Each of two sealed lead-acid batteries, 138 × 229 mm in plan and 17.5 kg, stands on the 4 mm titanium floor of a vehicle that crosses rubble. A welded frame, 8 mm high, surrounds its foot; the frame's opening is 139.6 × 230.6 mm with 3 mm corner radii. A strap over the top presses the battery down and can be set 2 mm up or down. Design what lies between battery and floor, to soften shocks and give the strap something to press against. Water and a little acid may reach it. The battery must stay held by at least half the frame's height. Yearly need: 80.

Plastic case on bare metal would rattle and wear, so the battery gets a soft bed. EPDM rubber stands both water and dilute acid.

The mat is 3 mm thick. That leaves 5 mm of the 8 mm frame round the battery's foot, more than the half that is asked, and the strap's 2 mm of adjustment can take up its settling. The battery's own weight presses with only 172 N / (136 × 227 mm²) = 0.006 MPa, so the strap gives most of the squeeze.

At 136 × 227 mm the mat is 1 mm smaller than the battery on each side and 1.8 mm clear of the frame, so it lies flat and can bulge. Its corners have 5 mm radii, which clear the frame's 3 mm ones. It is cut flat on the laser from sheet.

CAD program (CadQuery, mm):

```python
"""Battery mat."""

import cadquery as cq

BATTERY = (138, 229, 207)
MAT_T = 3

result = (
    cq.Workplane("XY")
    .rect(BATTERY[0] - 2, BATTERY[1] - 2)
    .extrude(MAT_T)
    .edges("|Z")
    .fillet(5)
)
```
